- Front end of a can of ceramic fibre that insulates a hot vessel. It shuts the fibre in, holds up that end of the can, and carries the vessel.
- Datum: the common axis, and the face that meets the can.
- Can: aluminium tube 75 × 1, joined dust-tight all round.
- Vessel: stainless steel, 45 mm across, passes through, some 200 K warmer here than when cold. It is fixed 56 mm in front of the datum face, and slides up to 0.2 mm here as it grows.
- Housing: a flat 43 mm below the axis. Two M3 screws come up through it, on the centreline, 11 and 20 mm in front of the datum face.
- It also carries an M3 stud for a wire clip, just above that flat, 5.5 mm to the side and 15.5 in front.
- Air must pass round the can.
- 500 a year.

A disc on a bent foot, laser-cut from 1.5 mm 5052-H32, a grade that bends and welds well.

The disc is 75 mm across, flush with the can, so the weld runs round one edge. Only a 20 mm wide stem goes down to the housing, which leaves the rest of the ring open to the air.

The hole is 45.3 mm. A 45 mm steel vessel grows 45 × 17e-6 × 200 = 0.15 mm across, so it still slides. The play is far too small to let fibre out in lumps. Dust passes a bare gap, though: the fibres are only some thousandths of a millimetre thick, the gap is 0.3 mm cold and 0.15 mm hot, and the dust harms the lungs. So a 3 mm bead of silicone seals it, rated for 260 °C, as the vessel reaches some 220 °C here. The bead is run round the vessel against the disc's front face once the can is on the vessel but before the two go into the housing, where it is out of reach. It sets first, because the push into the housing could drag the can along the vessel and open a soft bead. Until then a flat bar, drilled like the housing, holds the foot and the vessel's fixed end in their places. Once set, the silicone gives enough for the 0.2 mm slide.

The foot is 26 mm long, bent at an inside radius of one thickness. Sheet this thin would hold only three turns of an M3 thread, so the two 4.2 mm holes take clinch nuts. The clip's stud is pressed into a 3 mm hole beside them. The foot's holes are drilled after welding, which could pull them out of place.

The part in build123d (millimetres):

```python
"""Vessel support."""

from build123d import *

UP = (Align.CENTER, Align.CENTER, Align.MIN)
FLAT_IN = 43  # the housing's flat, below the axis
OUTER_D = 45
CAN_D = 75
BRACKET_T, FOOT_W, FOOT_L, FOOT_HOLES = 1.5, 20, 26, (11, 20)
FOOT_STUD_X, FOOT_STUD_H = 5.5, sum(FOOT_HOLES) / 2  # a flush stud in the foot takes the wire clip
SUPPORT_HOLE = OUTER_D + 0.3  # the vessel slides in it; a silicone bead against the front face seals the gap
CLINCH_HOLE = 4.2
holes = [((0, 0), SUPPORT_HOLE)]
stud_x = FOOT_STUD_X

with BuildPart() as part:
    with BuildSketch(Plane.YZ) as side:
        with Locations((-FLAT_IN, 0)):
            Rectangle(FLAT_IN, BRACKET_T, align=Align.MIN)
            Rectangle(BRACKET_T, FOOT_L, align=Align.MIN)
        fillet(side.vertices().sort_by_distance((BRACKET_T - FLAT_IN, BRACKET_T))[0], BRACKET_T)
        fillet(side.vertices().sort_by_distance((-FLAT_IN, 0))[0], 2 * BRACKET_T)
    extrude(amount=FOOT_W / 2, both=True)
    Cylinder(CAN_D / 2, BRACKET_T, align=UP)
    with Locations([Location((0, -FLAT_IN, h), (90, 0, 0)) for h in FOOT_HOLES]):
        Hole(CLINCH_HOLE / 2, BRACKET_T)
    with Locations(Location((stud_x, -FLAT_IN, FOOT_STUD_H), (90, 0, 0))):
        Hole(1.5, BRACKET_T)
    for place, d in holes:
        with Locations(place):
            Hole(d / 2, BRACKET_T)

result = part.part
```
